We need one small retaining plate that serves seven shaft ends in a robot, so 2,800 a year. Each is held by a central M6 socket screw, with a head 10 mm across and 6 high.

The places are: three pinions with 19 mm bores, whose teeth have a root diameter of at least 35; a gear with a 22 mm bore, whose mouth is chamfered by 0.5 and whose 6 mm keyway reaches 13.8 from the axis; two ball bearings on 20 mm pins, where the plate may touch only the inner ring, 28.6 mm across; and a 16 mm hinge pin in a bush of 20 mm outside diameter. At the gears the shaft ends 1 mm below the face, and at the bearings the pin ends 0.2 below. Plate and screw head together have 12 mm of height at the tightest place. Most of them run in grease. Axial loads are small.

One plate for all seven places has to cover the largest bore and still stay on the smallest ring. The gear's bore is 22 mm and the bearing's inner ring 28.6, so I make the plate 27 mm across. Its rim reaches 2.5 mm past the bore and stays 0.8 inside the ring's edge. The rim and the bore's mouth are each chamfered by 0.5, so plate and gear touch over a width of 1.5 mm, from 23 to 26 across. The keyway breaks this contact, as it reaches 0.3 past the rim. For the small axial loads that is enough. It also lies well within the pinions' tooth roots.

It is 4 mm thick. With the 6 mm screw head that makes 10 of the 12 mm available. The hole is 6.6 mm, the normal clearance for M6. At the gears and bearings the shafts end below the faces, so there the plate clamps the gear or ring and not the shaft.

At 2,800 a year it is turned from C45 bar and parted off, with no second set-up. It is then tumbled to take off the burrs, and blackened.

The model, in CadQuery:

```python
"""End plate."""

import cadquery as cq

LEAD_IN = 0.5
CLEAR = {3: 3.4, 4: 4.5, 5: 5.5, 6: 6.6, 8: 9, 10: 11, 12: 13.5, 16: 17.5, 20: 22}

SMALL_PLATE = (27, 4, CLEAR[6])

diameter, length, bore = SMALL_PLATE

result = (
    cq.Workplane("XY")
    .circle(diameter / 2)
    .circle(bore / 2)
    .extrude(length)
    .faces("|Z")
    .edges()
    .chamfer(LEAD_IN)
)
```
